- Housing and heat sink of a stage light bar, 982 mm long. Datum: mid-length (x), front face (depth), centreline (z).
- Front: a 981 × 58 × 1 mm plate lies flush, on its own pillars. Three 42 mm wide LED boards have their backs 24 mm deep. Their twelve emitters, 82.5 mm apart, give 45 W.
- Back: 42 mm wide driver boards (11 W) and a 40 mm wide supply go in from behind. All boards take M3 screws at z ±17.
- Web: 20 mm holes at x ±165 for the bushings that pass the LED leads. M4 at z ±17 for four cable clips, and at x 240, z 17 for the mains earth.
- Rear panel: 58.6 × 1.5 mm, flush at depth 80, M3 at z ±25.5. Hanger lugs: M4 at x ±58, z ±25.5, 480 N.
- Safety plate at x 149: 58 mm across z, 20 along x, with a 43 mm middle. It hooks 4.5 mm under the panel and pulls back with 1,700 N.
- End plates: M3 at depths 18 and 65, z ±27.5.
- Hinges on top: M3 at depth 8.5.
- 40 °C air, no fan; 2,000 a year.

Parts enter from both sides and the heat must reach the walls, so the section is an H with a web at 24 mm depth. I extrude it in 6063-T6, then saw, drill, tap and coat it. The earth screw's thread and seat and the other screw seats are masked and stay bare, since paint there could break the earth path.

The web is 2.5 mm thick. Half of each emitter's 3.75 W crosses 30 mm of it for about 1.4 K. Two rails behind it, 4 mm high, give the board screws 6.5 mm of thread and carry the drivers' heat.

The walls are 1.8 mm, with shallow grooves outside. They thicken to 4.5 mm at the front for the hinge threads. At the back, 4.5 mm ledges take the panel, the lugs and the safety plate. The ledges stop at z ±22, so 42 mm boards pass between them.

At 850 N a side, 4.7 mm from the wall, a 20 mm length of ledge sees about 59 MPa. The wall must spread that bending along its length, which a drop test has to prove.

The four screw ports are slit open to the inside. No hollow is closed, so a solid die will do.

The model, in CadQuery:

```python
"""Body."""

import cadquery as cq

LENGTH, DEPTH, WIDTH, CORNER = 982, 80, 64, 2
GROOVES = [4.5, 12.5, 14.5, *[21 + 2.5 * i for i in range(7)], *range(54, 76, 2)]
GROOVE_R, GROOVE_DEEP = 0.7, 0.5
WALL, WEB, INNER_R = 1.8, 2.5, 0.5
RAIL_Z, RAIL_W, RAIL_H = 17, 7, 4  # tapped rails behind the web
STRIP_END, LEDGE_T, LEDGE_Z = 12, 4.5, 22  # tapped front strips and rear ledges
PORT_Y, PORT_Z, PORT_D, PORT_WALL, PORT_SLIT, PORT_TAP = (18, 65), 27.5, 2.5, 1.75, 1.3, 8
PLATE_PLAY = 0.5
PITCH = 82.5
FRONT_T, FRONT_W = 1, 58
FRONT_SEAT, SPACER_L = 1.4, 20  # the plate stands on spacers, just clear of the body
DIMPLE_H = 2
LED_T = 1
LED_BOARDS = [n * 4 * PITCH for n in (-1, 0, 1)]
LED_X, LED_GRIP = [(i - 1.5) * PITCH for i in range(4)], 25  # each emitter lies between a screw and a spacer
DRIVER_HOLE_X = 65
DRIVER_X = (-405, -255, 75)
SUPPLY_X = 365
SUPPLY_HOLE_X = 105
BUSHING_X, BUSHING_D = (-2 * PITCH, 2 * PITCH), 20
CLIP_X = {1: (-78, 195), -1: (-35, 225)}
BOND_AT = (240, RAIL_Z)  # the body's own earth screw
REAR_T, REAR_W, REAR_SCREW_Z = 1.5, 58.6, 25.5
REAR_SCREW_X = (-476, -325, -262, -194, -125, 320, 476)  # close together where plugs pull
LUG_SCREW_X = 58
HINGE_X = (-465, 0, 465)
FIXED_HOLES = 33
HINGE_SCREW_Y = 8.5
LED_Y = FRONT_T + DIMPLE_H + SPACER_L
WEB_Y = LED_Y + LED_T
RAIL_Y = WEB_Y + WEB + RAIL_H
REAR_Y = DEPTH - REAR_T
SIDES = (-1, 1)
PORTS = [(y, s * PORT_Z) for y in PORT_Y for s in SIDES]
LED_HOLES = [(x + s * LED_GRIP, s * (-1) ** i * RAIL_Z) for i, x in enumerate(LED_X) for s in SIDES]
LED_FIXINGS = [(x + a, z) for x in LED_BOARDS for a, z in LED_HOLES]
DRIVER_SCREWS = [(x + i * DRIVER_HOLE_X, s * RAIL_Z) for x in DRIVER_X for i in SIDES for s in SIDES]
SUPPLY_SCREWS = [(SUPPLY_X + s * SUPPLY_HOLE_X, s * RAIL_Z) for s in SIDES]
CLIP_SCREWS = [(x, s * RAIL_Z) for s in SIDES for x in CLIP_X[s]]
REAR_SCREWS = [(x, s * REAR_SCREW_Z) for x in REAR_SCREW_X for s in SIDES]
LUG_SCREWS = [(i * LUG_SCREW_X, s * REAR_SCREW_Z) for i in SIDES for s in SIDES]
HINGE_SCREWS = [x + s * FIXED_HOLES / 2 for x in HINGE_X for s in SIDES]


def end_plane(side=-1):
    return cq.Workplane("YZ", origin=(side * LENGTH / 2, 0, 0))


def both_sides(half):
    return half + [(a, -b) for a, b in reversed(half)]


def room(half):
    return (
        end_plane()
        .polyline(both_sides(half))
        .close()
        .extrude(LENGTH)
        .edges("|X")
        .filter(lambda e: FRONT_SEAT + 0.1 < e.Center().y < REAR_Y - 0.1)
        .fillet(INNER_R)
    )


def body_profile():
    inside, web_back = WIDTH / 2 - WALL, WEB_Y + WEB
    front_lip, rear_lip = FRONT_W / 2 + PLATE_PLAY, REAR_W / 2 + PLATE_PLAY
    strip, port, rail = WIDTH / 2 - LEDGE_T, PORT_D / 2 + PORT_WALL, RAIL_W / 2
    front_port, rear_port = ([(y - port, inside), (y - port, PORT_Z - port), (y + port, PORT_Z - port), (y + port, inside)] for y in PORT_Y)
    lens_room = [(-2, front_lip), (FRONT_SEAT, front_lip), (FRONT_SEAT, strip), (STRIP_END, strip), (STRIP_END, inside), *front_port, (WEB_Y, inside)]
    gear_room = [(web_back, RAIL_Z - rail), (RAIL_Y, RAIL_Z - rail), (RAIL_Y, RAIL_Z + rail), (web_back, RAIL_Z + rail), (web_back, inside), *rear_port,
                 (REAR_Y - LEDGE_T, inside), (REAR_Y - LEDGE_T, LEDGE_Z), (REAR_Y, LEDGE_Z), (REAR_Y, rear_lip), (DEPTH + 2, rear_lip)]
    ports = end_plane().pushPoints(PORTS).circle(PORT_D / 2).extrude(LENGTH)
    slits = end_plane().pushPoints([(y, 0) for y in PORT_Y]).rect(PORT_SLIT, 2 * PORT_Z).extrude(LENGTH)
    grooves = (
        end_plane()
        .pushPoints([(y, s * (WIDTH / 2 + GROOVE_R - GROOVE_DEEP)) for y in GROOVES for s in SIDES])
        .circle(GROOVE_R)
        .extrude(LENGTH)
    )
    return (
        end_plane()
        .center(DEPTH / 2, 0)
        .rect(DEPTH, WIDTH)
        .extrude(LENGTH)
        .edges("|X")
        .fillet(CORNER)
        .cut(room(lens_room))
        .cut(room(gear_room))
        .cut(ports)
        .cut(slits)
        .cut(grooves)
    )


web_holes = (
    cq.Workplane("XZ", origin=(0, WEB_Y, 0))
    .pushPoints(LED_FIXINGS + DRIVER_SCREWS + SUPPLY_SCREWS)
    .circle(3 / 2)
    .pushPoints(CLIP_SCREWS + [BOND_AT])
    .circle(4 / 2)
    .pushPoints([(x, 0) for x in BUSHING_X])
    .circle(BUSHING_D / 2)
    .extrude(-WEB - RAIL_H)
)
rear_holes = (
    cq.Workplane("XZ", origin=(0, REAR_Y, 0))
    .pushPoints(REAR_SCREWS)
    .circle(3 / 2)
    .pushPoints(LUG_SCREWS)
    .circle(4 / 2)
    .extrude(LEDGE_T)
)
hinge_holes = (
    cq.Workplane("XY", origin=(0, HINGE_SCREW_Y, WIDTH / 2))
    .pushPoints([(x, 0) for x in HINGE_SCREWS])
    .circle(3 / 2)
    .extrude(-LEDGE_T)
)

body = body_profile().cut(web_holes).cut(rear_holes).cut(hinge_holes)
for s in SIDES:
    body = body.cut(end_plane(s).pushPoints(PORTS).circle(3 / 2).extrude(-s * PORT_TAP))

result = body
```
